Pressing either side of a robot's hand grip frees the arm to be led by hand. Design the button; the same part should serve left and right. Depths count from the grip's outer surface. The pocket is 0.8 mm deep and 27.4 mm long, and tapers from 23.4 to 11.4 mm in width, with corners of about 3 mm. Its floor is a ledge round an opening. The ledge is 2.4 mm wide at the ends; along the slanting sides it grows from 1.9 mm near the wide end to 2.8 mm near the narrow one. Behind the opening, in line with the pocket's centre, a small switch has its face 5 mm deep and trips at 2.6 N. The button must keep splashes out and be found without looking. Two per arm makes 2,000 a year.

One piece of TPU does three jobs here: seal, spring and plunger. Its outline leaves 0.2 mm of play in the pocket and is symmetrical about its length, so it fits both sides of the grip.

The body is 2 mm thick and stands 1.2 mm proud with a chamfered edge, so a finger finds it. The back is hollowed by 0.8 mm inside a rim 2.2 mm wide at the ends; along the slanting sides it grows from 1.8 mm near the wide end to 2.6 mm near the narrow one. The rim is bonded to the ledge and seals, while the 1.2 mm membrane within it gives under the finger.

A stem in the middle reaches 4.9 mm deep and stops 0.1 mm short of the switch, so the switch isn't held down at rest, yet trips after little travel. The stem tapers from 2 to 1.8 mm to leave the mould. The gate is at the wide end.

CAD program (CadQuery, mm):

```python
"""Drag button."""

import cadquery as cq

BUTTON_L = 27
BUTTON_ROOT = 23
BUTTON_TIP = 11
BUTTON_SUNK = 0.8
BUTTON_RIM = 2.2
BUTTON_STEM = 4.9


def button_outline(play):
    l, a, b = BUTTON_L / 2 + play, BUTTON_ROOT / 2 + play, BUTTON_TIP / 2 + play
    points = [(-l, -a), (l, -b), (l, b), (-l, a), (-l, -a)]
    return cq.Sketch().polygon(points).vertices().fillet(3 + play / 2)


def button_hollow(z):
    """The room inside a button's rim, from its seat to z."""
    seat, top = (
        button_outline(-inset).moved(cq.Location((0, 0, level)))
        for level, inset in ((-BUTTON_SUNK, BUTTON_RIM), (z, BUTTON_RIM + 0.2))
    )
    return cq.Workplane("XY").placeSketch(seat, top).loft()


# its stem ends 0.1 short of the switch
stem = (
    cq.Workplane("XZ")
    .polyline([(0, -BUTTON_STEM), (0.9, -BUTTON_STEM), (1, 0), (0, 0)])
    .close()
    .revolve(360, (0, 0, 0), (0, 1, 0))
)

result = (
    cq.Workplane("XY", origin=(0, 0, -BUTTON_SUNK))
    .placeSketch(button_outline(0))
    .extrude(2)
    .faces(">Z")
    .edges()
    .chamfer(0.5)
    .cut(button_hollow(0))  # leaves a membrane that a finger presses in
    .union(stem)
)
```
